- Two of these hang a ring-shaped vessel of liquid nitrogen, at 77 K, under the lid of an ultra-high vacuum chamber.
- Lid: stainless steel, at room temperature. The hanger is fixed for good to its flat underside.
- The cold vessel's top face lies 178.9 mm below the lid. There it has an ear, 14 mm wide and 3 mm thick, with a 5.5 mm hole for a screw from below.
- The cold vessel must come off the hanger again.
- Weight: about 100 N when full; one hanger may have to carry it all.
- On cooling, the ear moves 0.9 mm sideways.
- Heat let into the nitrogen: under 2 W for each hanger.
- Baked at 150 °C; no trapped air.
- Ten a year.

Strength is no issue at 100 N. Heat and sideways movement set the diameter.

A plain 10 mm bar of 304L, 178.9 mm long, conducts about 12 W/mK × 78.5 mm² × 216 K / 179 mm = 1.1 W, inside the 2 W allowed. When the ear moves 0.9 mm, the bar bends. It is welded to the lid, and the ear is screwed flat to its other end, so at worst neither end can turn. It then sees 6 × 193,000 × 0.9 × 5 / 179² = 163 MPa, just under the 170 MPa at which soft 304L yields, so it can take this at every cooling. The thin ear gives a little, which lowers the stress. A thicker bar would be worse on both counts.

Its lower end is tapped M5, 12 mm deep, so the ear is held by one screw and can be taken down. The hole is blind, so that screw has to be drilled through to let the air out. Ten millimetres leaves 2.5 mm of wall round the thread and fits on the 14 mm ear. Bright bar needs only facing to length and tapping on the lathe.

CAD program (build123d, mm):

```python
"""Shroud hanger. Its origin lies on the cold vessel's ear, at the tapped end; z runs up to the lid."""

from build123d import *

LID_Z = 1299
SHROUD_Z = 890
SHROUD_H = 224
RIM = 3.04
SHROUD_TOP_Z = SHROUD_Z + SHROUD_H + 2 * RIM


def lathe(*profile, mode=Mode.ADD):
    """Revolves (diameter, z) corners about z; a third number rounds that corner."""
    with BuildSketch(Plane.XZ) as section:
        Polygon(*[(d / 2, z) for d, z, *_ in profile], align=None)
        for d, z, radius in (corner for corner in profile if corner[2:]):
            fillet(section.vertices().sort_by_distance((d / 2, z, 0))[0], radius)
    revolve(section.sketch, Axis.Z, mode=mode)


def turned(*profile):
    with BuildPart() as piece:
        lathe(*profile)
    return piece.part


top = LID_Z - SHROUD_TOP_Z

result = turned((5, 0), (10, 0), (10, top), (0, top), (0, 12), (5, 12))
```
